- Reinforces one half of a plywood cross beam where a drone's main leg and wing load it.
- Datum: centre line; heights above level ground.
- Beam: 9 mm birch, with lightening holes at x = 410–560 and 630–745 that leave rails of at least 32 mm.
- Skins inside: heights 865–1,049 at x = 520, 922–1,026 at x = 900, 956–1,024 at the outer end.
- Outer end: an aluminium rib, inner face at x = 1,292, slotted 11.2 mm wide at heights 976–1,003, for the beam's tab and this part's together.
- Leg brackets: eight M5 bolts at x = 787.5, 822.5, 932.5 and 967.5, heights 951 and 999.
- A keel stands at x = 355, 4 mm thick.
- Landing: the brackets push up with 6.8 kN.
- Quantity: 12 a year.

Over the beam's holes only two rails carry the 6.8 kN: 6,800/(2 x 32 x 9) = 12 MPa, more than the roughly 10 MPa that birch bears in panel shear. A bonded 2 mm sheet of 7075 is some eight times as stiff in shear as the plywood, so it takes at least nine tenths. Even the whole 6.8 kN, where the sheet is only 104 mm high, is 6,800/(104 x 2) = 33 MPa.

The rails also bend, and with the beam's holes in the sheet too they would be too weak for it. Over the 150 mm hole each would take 3,400 N at 55 mm from the hole's middle, 187 N m on a depth of 34 mm; the sheet would have 64% of the stiffness and see 0.64 x 187,000 x 6/(2 x 34²) = 310 MPa, the plywood 39 MPa. The beam's own moment, 6,800 x (877 - 485) = 2.7 kN m on rails 159 mm apart, would add 168 and 21 MPa. That would make 60 MPa in plywood that bears about 40, and 480 MPa in the sheet, close to its yield of 500. So the sheet has no lightening holes: as a full web, 191 mm high there, it takes 72% of the 2.7 kN m and sees 0.72 x 2,700,000 x 6/(2 x 191²) = 160 MPa, and the plywood 20 MPa.

The sheet runs from x = 372, clear of the keel, to the end rib, and its tab enters the rib's slot with the beam's own. It follows the skins above and below, and runs unbroken over the beam's lightening holes.

Eight 5.5 mm holes take the leg brackets' bolts, 850 N each. Even if the sheet took it all, bearing would be 850/(5 x 2) = 85 MPa. Laser cutting gives outline and holes in one pass; the faces are then prepared for bonding.

The model, in FreeCAD:

```python
"""Beam doubler, lying flat: x from the centre line, y the height above the ground, z from the middle of its thickness."""

import math
import FreeCAD as App
import Part
from FreeCAD import Vector

SKIN = 1.5  # sandwich: 160 g twill at 45 degrees each side of 1.2 foam, 0.75 kg/m2; glass plies replace the core at edges and screws
BOND = 0.15
LAP = 0.1  # between sheets that lie on each other
TENON = (0.3, 0.7)  # shares of a web's height between which its tab lies
DOUBLER_T = 2  # 7075 on the plywood, where the wing's loads gather
CLEAR = {3: 3.4, 4: 4.5, 5: 5.5, 6: 6.6, 8: 9}  # ISO 273 medium
JOINT_X, WING_TIP_X = 1300, 3510
BODY_ROWS = [
    (0, 0, 2900, 790, 960, 298, 238),
    (100, 64, 2894, 791, 960, 296, 232),
    (200, 215, 2874, 797, 962, 288, 217),
    (350, 495, 2820, 826, 967, 256, 199),
    (520, 835, 2730, 878, 974, 200, 181),
    (705, 1150, 2618, 930, 981, 144, 165),
    (900, 1400, 2525, 967, 986, 101, 137),
    (1100, 1590, 2488, 984, 988, 69, 92),
    (JOINT_X, 1735, 2535, 990, 990, 56, 56),
]  # NACA four-digit thickness
WING_ROWS = [BODY_ROWS[-1], (WING_TIP_X, 3170, 3788, 1102, 1156, 32, 32)]  # 5 degrees of washout trim the tailless wing
END_RIB_T = 8
LEG_RIBS_X = (805, 950)
LEG_RIB_T = 3
CLEAT_Z = 975
CLEAT_BOLTS = [(16, -24), (16, 24)]
REAR_BEAM_Y = 2290
BEAM_T = 9
DOUBLER_X = 372


def lerp(a, b, f):
    return a + (b - a) * f


def fair(xs, ys, first, last):
    """A draughtsman's spline through the points, with the given slopes at its ends."""
    n = len(xs) - 1
    h = [b - a for a, b in zip(xs, xs[1:])]
    d = [(b - a) / w for a, b, w in zip(ys, ys[1:], h)]
    m = [first, *d[1:], last]
    for _ in range(40):
        for i in range(1, n):
            m[i] = (3 * (h[i] * d[i - 1] + h[i - 1] * d[i]) - h[i] * m[i - 1] - h[i - 1] * m[i + 1]) / (2 * (h[i - 1] + h[i]))

    def value(x):
        i = min(max(sum(p <= x for p in xs) - 1, 0), n - 1)
        t = (x - xs[i]) / h[i]
        return (1 + 2 * t) * (1 - t) ** 2 * ys[i] + t * t * (3 - 2 * t) * ys[i + 1] + h[i] * t * (1 - t) * ((1 - t) * m[i] - t * m[i + 1])

    return value


def slopes(a, b):
    return [(q - p) / (b[0] - a[0]) for p, q in zip(a[1:], b[1:])]


def naca(u):
    """Share of the full thickness at u squared of the chord."""
    return 2.969 * u - 1.26 * u**2 - 3.516 * u**4 + 2.843 * u**6 - 1.036 * u**8


places, *columns = zip(*BODY_ROWS)
BODY = [fair(places, *c) for c in zip(columns, [0] * 6, slopes(*WING_ROWS))]


def outer(x, u, side):
    """The body's aerofoils across X. side is 1 above and -1 below; u runs from nose to tail."""
    nose, tail, z0, z1, up, down = [c(x) for c in BODY]
    return x, lerp(nose, tail, u * u), lerp(z0, z1, u * u) + side * ((up if side > 0 else down) * naca(u) + lerp(LAP, SKIN + BOND / 2, u * u))


def normal(x, u, side):
    p = [v - w for v, w in zip(outer(x + 0.01, u, side), outer(x - 0.01, u, side))]
    q = [v - w for v, w in zip(outer(x, u + 1e-5, side), outer(x, u - 1e-5, side))]
    n = (p[1] * q[2] - p[2] * q[1], p[2] * q[0] - p[0] * q[2], p[0] * q[1] - p[1] * q[0])
    length = math.sqrt(sum(v * v for v in n))
    return [v * side / length for v in n]


def point(x, u, side, depth):
    """The same, at a depth under the surface."""
    n = normal(x, u, side)
    n[0] = 0
    return tuple(p - v * depth / sum(w * w for w in n) for p, v in zip(outer(x, u, side), n))


def u_at(x, y, side, depth):
    """Where the section reaches this y."""
    low, high = 0, 1
    for _ in range(20):
        u = (low + high) / 2
        low, high = (u, high) if point(x, u, side, depth)[1] < y else (low, u)
    return u


def near_skin(x, y, side):
    """Where the body's skins slope across a web's edge, its bond line is thinner at the near face."""
    depth = SKIN + BOND / 2
    return point(x, u_at(x, y, side, depth), side, depth)[2]


def edge(x, y, t, side):
    """The top (1) or the bottom (-1) of a web that stands at y and is t thick."""
    found = [near_skin(x, y + w, side) for w in (-t / 2, t / 2)]
    return min(found) if side > 0 else max(found)


def spline(points):
    curve = Part.BSplineCurve()
    curve.interpolate(points)
    return curve.toShape()


CLEAT_BEAM_BOLTS = [(x + side * (LEG_RIB_T / 2 + out), CLEAT_Z + z) for x in LEG_RIBS_X for side in (1, -1) for out, z in CLEAT_BOLTS]

# a full web, also over the beam's lightening holes
doubler_y = REAR_BEAM_Y + (BEAM_T + DOUBLER_T) / 2
end_x = JOINT_X - END_RIB_T
z0 = -DOUBLER_T / 2
n = 30
xs = [lerp(DOUBLER_X, end_x, (1 - math.cos(math.pi * k / n)) / 2) for k in range(n + 1)]
top, bottom = ([Vector(x, edge(x, doubler_y, DOUBLER_T, side), z0) for x in xs] for side in (1, -1))

# the beam and its doubler share a tab, which stays inside the end rib's far face
stack_y, stack_t = REAR_BEAM_Y + DOUBLER_T / 2, BEAM_T + DOUBLER_T
rib_x = JOINT_X - END_RIB_T / 2
low, high = (edge(rib_x, stack_y, stack_t, side) for side in (-1, 1))
tab0, tab1 = (lerp(low, high, f) for f in TENON)
tab_x = JOINT_X - BOND

end = Part.makePolygon([
    bottom[-1],
    Vector(end_x, tab0, z0),
    Vector(tab_x, tab0, z0),
    Vector(tab_x, tab1, z0),
    Vector(end_x, tab1, z0),
    top[-1],
])
outline = Part.Wire([spline(bottom), *end.Edges, spline(top[::-1]), Part.makeLine(top[0], bottom[0])])
doubler = Part.Face(outline).extrude(Vector(0, 0, DOUBLER_T))

holes = [Part.makeCylinder(CLEAR[5] / 2, 2 * DOUBLER_T, Vector(x, y, -DOUBLER_T)) for x, y in CLEAT_BEAM_BOLTS]
result = doubler.cut(holes)
Part.show(result)
```
